- Holds the far end of a hot ceramic resistor element above a painted steel floor.
- Datum: floor z = 0, centreline x = 0, the face that the end insulator bears on y = 0, element toward +y.
- Insulator: boss 24 across on an M6 rod at z 68.8, with 4 mm pegs at x ±9. The rod clamps with 200 N; 100 N acts downward.
- Floor studs: M5, x ±25.5, y -3. The support arrives by sliding toward -y, and the element's length varies by 2.2 mm either way.
- An insulated lead in a 4.1 mm sleeve runs along x 21 and needs tying at y 72.5, 132.5 and 192.5.
- A cross wall at y 242 leaves 1.8 mm above the floor.
- Live metal ends at z 12.8 on the centreline; keep 8 mm away.
- The floor should be shaded from the element's radiation.
- 2,000 needed yearly.

One angle can hold the element, carry the lead and shade the floor. It is 1.5 mm galvanised DX51D, turret-punched and folded once. The bright zinc reflects heat, and the thickness passes under the cross wall with 0.3 mm to spare.

The upright is 32 mm wide and ends level with the boss's top. The rod clamps straight through it, so the 200 N doesn't bend it. Holes of 6.6 and 4.5 mm take rod and pegs.

A foot on each side of the upright has a 5.5 mm slot, open at the back, that slides onto its stud. From the nominal place 3 mm of travel remains for a long element, against the 2.2 mm needed.

The sole is 66 mm wide and runs on for 248 mm, under the element and the cross wall. Three lanced bridges, 5 mm wide and 3 mm high, take the ties. Their tops reach z 4.5, which leaves 8.3 mm in height below the live metal.

The part in OpenSCAD (millimetres):

```openscad
// Rear support.

$fn = 96;
eps = 0.01;

SHEET = 1.2;
CLEAR = [[4, 4.5], [5, 5.5], [6, 6.6]];  // clearance holes by thread
RIVET_Y = 296.5;
AXIS_Z = 70;
CORE_L = 220;
BOSS_D = 24;
BOSS_H = 6;
DISC_T = 5;
PEG_D = 4;
PEG_X = [-9, 9];
ROD_HOLES = [[0, lookup(6, CLEAR)], for (x = PEG_X) [x, lookup(PEG_D, CLEAR)]];  // x, diameter
FLANGE_L = 24;
HOT_Y = RIVET_Y - FLANGE_L / 2;  // the partition's face toward the element
ELEMENT_Y = HOT_Y - BOSS_H - DISC_T - CORE_L / 2;
SUPPORT_Y = 2 * ELEMENT_Y - HOT_Y;  // the support's face toward the element
SUPPORT_T = 1.5;
SUPPORT_BEND_R = 1.5;
SUPPORT_W = 32;
SUPPORT_EYE = AXIS_Z - SHEET;
SUPPORT_H = SUPPORT_EYE + BOSS_D / 2;
SOLE_W = 66;
SOLE_L = 248;
FOOT_L = 12;
FOOT_RELIEF = 2.5;
STUD_D = 5;
STUD_X = [-25.5, 25.5];
STUD_BACK = 3;
STUD_TRAVEL = 3;
LEAD_X = 21;
TIE_Y = [115, 175, 235];
BRIDGE_L = 20;
BRIDGE_W = 5;
BRIDGE_H = 3;

// sole, with a foot each side of the upright; open slots slide onto the studs and take up the core's fired length
module sole() {
    notch_w = SUPPORT_W + 2 * FOOT_RELIEF;
    linear_extrude(SUPPORT_T)
        difference() {
            translate([-SOLE_W / 2, -FOOT_L])
                square([SOLE_W, FOOT_L + SOLE_L]);
            translate([-notch_w / 2, -FOOT_L - eps])
                square([notch_w, FOOT_L + FOOT_RELIEF + eps]);
            for (x = STUD_X)
                hull()
                    for (y = [-FOOT_L - eps, STUD_TRAVEL - STUD_BACK])
                        translate([x, y]) circle(d = lookup(STUD_D, CLEAR));
            // windows under the bridges
            for (y = TIE_Y)
                translate([LEAD_X, y - SUPPORT_Y])
                    square([BRIDGE_W, BRIDGE_L], center = true);
        }
}

// section of the upright, bent into the sole
module upright_section() {
    r = SUPPORT_BEND_R;
    c = [r, SUPPORT_T + r];  // centre of the bend
    polygon([
        [-SUPPORT_T, SUPPORT_H],
        for (a = [180 : 3.75 : 270]) c + (r + SUPPORT_T) * [cos(a), sin(a)],
        [FOOT_RELIEF + eps, 0],
        [FOOT_RELIEF + eps, SUPPORT_T],
        for (a = [270 : -3.75 : 180]) c + r * [cos(a), sin(a)],
        [0, SUPPORT_H]
    ]);
}

module upright() {
    difference() {
        rotate([90, 0, 90])
            linear_extrude(SUPPORT_W, center = true) upright_section();
        for (h = ROD_HOLES)
            translate([h[0], 0, SUPPORT_EYE])
                rotate([90, 0, 0])
                    cylinder(d = h[1], h = 4 * SUPPORT_T, center = true);
    }
}

// lanced bridge for the lead's ties, with 45 degree ramps
module bridge() {
    foot = BRIDGE_L / 2;
    top = foot - BRIDGE_H;
    rotate([90, 0, 90])
        linear_extrude(BRIDGE_W, center = true)
            polygon([
                [-foot - eps, 0], [-foot, 0], [-top, BRIDGE_H],
                [top, BRIDGE_H], [foot, 0], [foot + eps, 0],
                [foot + eps, SUPPORT_T], [foot, SUPPORT_T], [top, BRIDGE_H + SUPPORT_T],
                [-top, BRIDGE_H + SUPPORT_T], [-foot, SUPPORT_T], [-foot - eps, SUPPORT_T]
            ]);
}

union() {
    sole();
    upright();
    for (y = TIE_Y)
        translate([LEAD_X, y - SUPPORT_Y, 0]) bridge();
}
```
